The chest of a toy robot: a front with two flanks, to which the arms are bolted. A child fits it by hand.

Positions from the middle of the two chest bolts, on the front face:
- chest bolts 15 mm left and right, and two belly bolts 60 mm below them;
- a push-in rivet on the centre line, 30 mm down, for an 8.5 mm hole;
- shoulder bolts running crosswise, level with the datum and 19 mm behind the front face. The arm brackets turn against the flanks' outer faces, 38 mm from the middle;
- all bolts are 8 mm, and the rivet grips a 3.5 mm wall here.

Each shoulder is clamped with 60 N when new, and the turning arm drags on the flank with about 0.16 N m. The clamp must stay springy, because the arm holds its pose by friction. Open at the back for access. Yearly need: 100,000.

The flanks have to act as springs under the shoulder bolts, and a soft material does that without another piece. TPE of 50 Shore D is firm enough to stand as a chest and soft enough to bend.

It is moulded flat, about 122 mm wide and 90 mm high, and the child folds the flanks back. A moulded U would need a deep core; this needs two plates. The folds have an 11 mm radius, for 1.75/11 = 16% stretch in the thick border.

The shoulder holes lie 48.8 mm from the middle when flat. Each has a land of 12.5 mm, which begins just where the fold ends, so the arm turns on a flat face. A 1 mm groove rings the land.

Rings and border are 3.5 mm thick and the web between them 2 mm, which saves material over most of the area. The lower corners are drawn in, so the flanks narrow toward the waist.

The model, in FreeCAD:

```python
"""Torso shell, drawn with its flanks folded back as it is worn; it is moulded flat.
The origin lies midway between the chest bolts, in the middle of the wall's thickness, 1.75 mm behind the front face; y points up and z forward."""

import math
import FreeCAD as App
import Part
from FreeCAD import Vector

PITCH = 15
HOLE_D = 8.5
SOFT_T, SOFT_WEB, BORDER, EYELET_D, LAND_D, MOAT_W = 3.5, 2, 2, 17, 12.5, 1
MARGIN, PANEL_CORNER, PANEL_NOSE = 15, 4, 8
SHELL_HALF, SHELL_R, SHELL_END, SHELL_HEM, SHELL_KNEE = 38, 11, 12, 37, 10
CHEST_X = PITCH
FRONT_Y = -PITCH
SHOULDER_Y = 4
CLEAR = 0.002  # keeps the flank's land from touching the bend line

SHELL_FLAT = SHELL_HALF - SOFT_T / 2 - SHELL_R
SHELL_BEND = SHELL_FLAT + SHELL_R * math.pi / 2  # where the flank is flat again
SHELL_HOLE = SHELL_BEND + SHOULDER_Y - FRONT_Y - SOFT_T / 2 - SHELL_R


def rolled(face, thickness):
    """A flat face of the bend laid round the y axis, its middle on top, as a solid of that thickness."""
    middle = (SHELL_FLAT + SHELL_BEND) / 2

    def lay(points, z):
        return [Vector(z * math.tan((p.x - middle) / SHELL_R), p.y, z) for p in points]

    # a wedge with radial walls, between two level planes below and above the sheet
    walls, lower, upper = [], [], []
    for edge in face.OuterWire.OrderedEdges:
        points = [edge.firstVertex().Point] + edge.discretize(13)[1:-1] + [edge.lastVertex().Point]
        low, high = lay(points, SHELL_R * 0.5), lay(points, SHELL_R * 1.5)
        xs, ys = [p.x for p in points], [p.y for p in points]
        if min(max(xs) - min(xs), max(ys) - min(ys)) < 1e-5:
            lower.append(Part.makeLine(low[0], low[-1]))
            upper.append(Part.makeLine(high[0], high[-1]))
            walls.append(Part.Face(Part.makePolygon([low[0], low[-1], high[-1], high[0], low[0]])))
        else:
            steps = [k / 12 for k in range(13)]
            for laid, edges in ((low, lower), (high, upper)):
                curve = Part.BSplineCurve()
                curve.interpolate(Points=laid, Parameters=steps)
                edges.append(curve.toShape())
            walls.append(Part.makeRuledSurface(lower[-1], upper[-1]))
    caps = [Part.Face(Part.Wire(lower)), Part.Face(Part.Wire(upper))]
    wedge = Part.Solid(Part.Shell(walls + caps))

    profile = Part.makePlane(thickness, 200, Vector(-SHELL_R - thickness / 2, -100, 0))
    sheet = profile.revolve(Vector(0, 0, 0), Vector(0, 1, 0), 180)
    return sheet.common(wedge).Solids


def stretch(sketch, x0, x1):
    """The faces of a flat sketch between x0 and x1."""
    strip = Part.makePlane(x1 - x0, 200, Vector(x0, -100, 0))
    return [piece for face in sketch for piece in face.common(strip).Faces]


def thickened(face, thickness):
    return face.translated(Vector(0, 0, -thickness / 2)).extrude(Vector(0, 0, thickness))


def flexed(sketch, thickness):
    """A flat sketch given its thickness and bent."""
    y_axis = Vector(0, 1, 0)
    crown = App.Placement(Vector(SHELL_FLAT, 0, -SHELL_R), App.Rotation(y_axis, 45))
    flank = App.Placement(Vector(SHELL_FLAT + SHELL_R, 0, -SHELL_R), App.Rotation(y_axis, 90))
    flank = flank * App.Placement(Vector(-SHELL_BEND, 0, 0), App.Rotation())

    front = [thickened(face, thickness) for face in stretch(sketch, -SHELL_FLAT, SHELL_FLAT)]
    side = []
    for face in stretch(sketch, SHELL_FLAT, SHELL_BEND):
        side += [s.transformed(crown.toMatrix()) for s in rolled(face, thickness)]
    for face in stretch(sketch, SHELL_BEND, SHELL_BEND + 100):
        side.append(thickened(face, thickness).transformed(flank.toMatrix()))
    other_side = Part.makeCompound(side).mirror(Vector(0, 0, 0), Vector(1, 0, 0))
    return front + side + other_side.Solids


def disc(hole, radius):
    circle = Part.Circle(Vector(hole[0], hole[1], 0), Vector(0, 0, 1), radius)
    return Part.Face(Part.Wire(circle.toShape()))


def outline_of(corners):
    """A polygon of (x, y, corner radius)."""
    points = [Vector(x, y, 0) for x, y, radius in corners]
    arcs = []
    for i, corner in enumerate(corners):
        p, radius = points[i], corner[2]
        a = (points[i - 1] - p).normalize()
        b = (points[(i + 1) % len(points)] - p).normalize()
        half_angle = a.getAngle(b) / 2
        reach = radius / math.tan(half_angle)
        inward = (a + b).normalize()
        arcs.append((p + a * reach, p + inward * (radius / math.sin(half_angle) - radius), p + b * reach))
    edges = []
    for i, arc in enumerate(arcs):
        edges.append(Part.makeLine(arcs[i - 1][2], arc[0]))
        edges.append(Part.Arc(*arc).toShape())
    return Part.Face(Part.Wire(edges))


def layers(outline, holes):
    """A thin web with a raised border and raised eyelets on both faces. A moat rings each hole's land.
    Gives each layer's faces and thickness."""
    raised = outline.cut(outline.makeOffset2D(-BORDER)).Faces
    for hole in holes:
        raised += disc(hole, EYELET_D / 2).cut(disc(hole, LAND_D / 2 + MOAT_W)).Faces
        raised += disc(hole, LAND_D / 2 - CLEAR).cut(disc(hole, HOLE_D / 2)).Faces
    web = outline.makeOffset2D(-BORDER / 2)
    for hole in holes:
        web = web.cut(disc(hole, (HOLE_D + BORDER) / 2))
    return (raised, SOFT_T), (web.Faces, SOFT_WEB)


def soft_panel(outline, holes):
    solids = []
    for sketch, thickness in layers(outline, holes):
        solids += flexed(sketch, thickness)
    return solids[0].multiFuse(solids[1:]).removeSplitter()


end = SHELL_HOLE + SHELL_END
half = [(SHELL_HEM, -4 * PITCH - MARGIN, PANEL_NOSE), (end, -SHELL_KNEE, 2 * PANEL_NOSE), (end, MARGIN, PANEL_CORNER)]
holes = [(way * x, y) for way in (1, -1) for x, y in ((CHEST_X, 0), (SHELL_HOLE, 0), (CHEST_X, -4 * PITCH))]

result = soft_panel(outline_of(half + [(-x, y, r) for x, y, r in half[::-1]]), holes + [(0, -2 * PITCH)])
Part.show(result)
```
